Six small gearmotors move a robotic hand, each through a worm: 720 a year. The worm must also act as the brake, since fingers bear load with the power off.

Datum is the plane through the wheel's axis, at right angles to the worm's; plus is toward the motor. The bronze wheel has 21 teeth, module 0.7, 25° flanks, and sits 11.5 mm from the worm's axis. Its teeth are 0.21 mm thicker than standard: a profile shift adds 0.26 mm, and 0.05 mm comes off for backlash.

Two bronze bushes with 4 mm bores, each 2.4 mm long, carry the worm. Their faces stand at -4.4 and +3.5 mm, and a 0.5 mm thrust washer lies against the front one. Allow 0.1 mm of end play. The chamber is 9.5 mm across. The worm's ends have room from -7.7 mm, the rear cap's floor, to +6 mm, the motor's face.

The motor's shaft is 2 mm, with a flat 0.8 mm from its centre, and reaches from +6 back to 0. It must slide in and carry no thrust. Peaks: 0.2 N m and 220 N thrust, greased.

Braking decides the thread. The wheel's pitch radius is 7.35 mm, so 11.5 mm between centres leaves an 8.3 mm pitch diameter. One start then has a lead angle of 4.8°, which holds when friction exceeds about 0.076. Greased steel on bronze has about 0.1 at rest, so the worm holds, and rubbing at its shoulders helps.

The thread is 9.2 mm outside, inside the 9.5 mm chamber, and 6.3 mm at its root. Its groove is widened to 1.4 mm for the thick bronze teeth. The steel left is 0.8 mm at the pitch line, so I use 16MnCr5, turned and threaded soft, then case-hardened, with polished flanks.

Journals of 3.96 mm, ground, run in both bushes. Shoulders 6.2 mm across pass thrust to bush and washer, not to the motor.

A D-shaped bore, 0.02 mm clear of the shaft all round, lets the motor slide in. It is 6 mm long; behind it a 2.5 mm relief opens the rest, so a broach can pass right through.

The part in build123d (millimetres):

```python
"""Worm."""

import math
from collections import namedtuple
from build123d import *

MODULE = 0.7
WORM_PITCH_D = 8.3
PRESSURE_ANGLE = 25
SHIFT = 0.4
THICKER = 2 * SHIFT * MODULE * math.tan(math.radians(PRESSURE_ANGLE))  # what the profile shift adds to the bronze teeth, and takes off the steel thread
LEAD = math.pi * MODULE
WORM_BACKLASH = 0.04
WORM_GAP = LEAD / 2 + THICKER + WORM_BACKLASH  # the thread's groove at the pitch diameter
WORM_D, WORM_ROOT_D, WORM_CHEEK_D, WORM_CHEEK, JOURNAL_D, JOURNAL_L = 9.2, 6.3, 6.2, 0.3, 4, 2.8
WORM_REAR, WORM_FRONT, END_PLAY, WORM_KEY_L, WORM_RELIEF_D = -4.4, 3, 0.1, 6, 2.5
RUN = 0.04
SHAFT_D = 2
SHAFT_FLAT = 0.8
PITCH = {1.6: 0.35, 2: 0.4, 2.5: 0.45, 3: 0.5, 4: 0.7}
LOW = (Align.CENTER, Align.CENTER, Align.MIN)
UP, DOWN = (0, 0, 1), (0, 0, -1)
Drilling = namedtuple("Drilling", "at along kind d depth through bore sink fine", defaults=(False, None, 0, None))


def drilled(hole):
    """The drill's diameter and its full depth under a reamer or tap."""
    if hole.kind == "tap":
        pitch = hole.fine or PITCH[hole.d]
        return round((hole.d - pitch) * 20) / 20, hole.depth + (0 if hole.through else 2 * pitch)
    if hole.kind == "ream":
        return round(hole.d * 20 - 4) / 20, hole.depth + (0 if hole.through else 0.6)
    return hole.d, hole.depth


def cut_holes(holes):
    """Cuts a list of drillings from the part that is being built."""
    for hole in holes:
        d, deep = drilled(hole)
        with Locations(Plane(hole.at, z_dir=hole.along)):
            Cylinder(hole.d / 2, hole.depth, align=LOW, mode=Mode.SUBTRACT)
            if not hole.through:
                Cylinder(d / 2, deep, align=LOW, mode=Mode.SUBTRACT)
                with Locations((0, 0, deep)):
                    Cone(d / 2, 0, 0.3 * d, align=LOW, mode=Mode.SUBTRACT)
            if hole.bore:
                Cylinder(hole.bore[0] / 2, hole.bore[1], align=LOW, mode=Mode.SUBTRACT)
            if hole.sink:
                Cone(hole.sink / 2, 0, hole.sink / 2, align=LOW, mode=Mode.SUBTRACT)


def outline(points, plane=Plane.XY):
    """A face through corners; a point with a third entry, "arc", is the middle of an arc between its neighbours."""
    with BuildSketch(plane) as sketch:
        with BuildLine():
            ring = [*points, points[0]]
            for k, (a, b) in enumerate(zip(ring, ring[1:])):
                if len(b) == 3:
                    ThreePointArc(a, b[:2], ring[k + 2])
                elif len(a) == 2:
                    Line(a, b)
        make_face()
    return sketch.sketch


def turn(points, mode=Mode.ADD):
    """Revolves a profile of (radius, z) about Z."""
    revolve(outline(points, Plane.XZ), Axis.Z, mode=mode)


def flatted(d, flat):
    """A D section with its flat toward +X."""
    half = math.sqrt(d * d / 4 - flat * flat)
    return [(flat, half), (-d / 2, 0, "arc"), (flat, -half)]


flank = math.tan(math.radians(PRESSURE_ANGLE))
half = lambda r: WORM_GAP / 2 + (r - WORM_PITCH_D / 2) * flank
root, over, rear, front = WORM_ROOT_D / 2, WORM_D / 2 + 0.1, WORM_REAR + END_PLAY / 2, WORM_FRONT - END_PLAY / 2
groove = outline([(root, -half(root)), (over, -half(over)), (over, half(over)), (root, half(root))], Plane.XZ)
one_turn = Solid.sweep(groove.face(), Wire([Edge.make_helix(LEAD, LEAD, WORM_PITCH_D / 2)]), is_frenet=True)
with BuildPart() as worm:
    turn([(0, rear + WORM_CHEEK), (WORM_D / 2, rear + WORM_CHEEK), (WORM_D / 2, front - WORM_CHEEK), (0, front - WORM_CHEEK)])
    for k in range(-3, 3):
        add(one_turn.moved(Pos(0, 0, k * LEAD)), mode=Mode.SUBTRACT)
    journal, ends = (JOURNAL_D - RUN) / 2, (WORM_REAR - JOURNAL_L, WORM_FRONT + JOURNAL_L)
    turn([(0, ends[0]), (journal - 0.2, ends[0]), (journal, ends[0] + 0.2), (journal, rear), (WORM_CHEEK_D / 2, rear), (WORM_CHEEK_D / 2, front),
          (journal, front), (journal, ends[1] - 0.2), (journal - 0.2, ends[1]), (0, ends[1])])
    extrude(outline(flatted(SHAFT_D + RUN, SHAFT_FLAT + RUN / 2), Plane.XY.offset(ends[1])), WORM_KEY_L + 1, dir=DOWN, mode=Mode.SUBTRACT)
    cut_holes([Drilling((0, 0, ends[0]), UP, "drill", WORM_RELIEF_D, ends[1] - ends[0] - WORM_KEY_L)])

result = worm.part
```
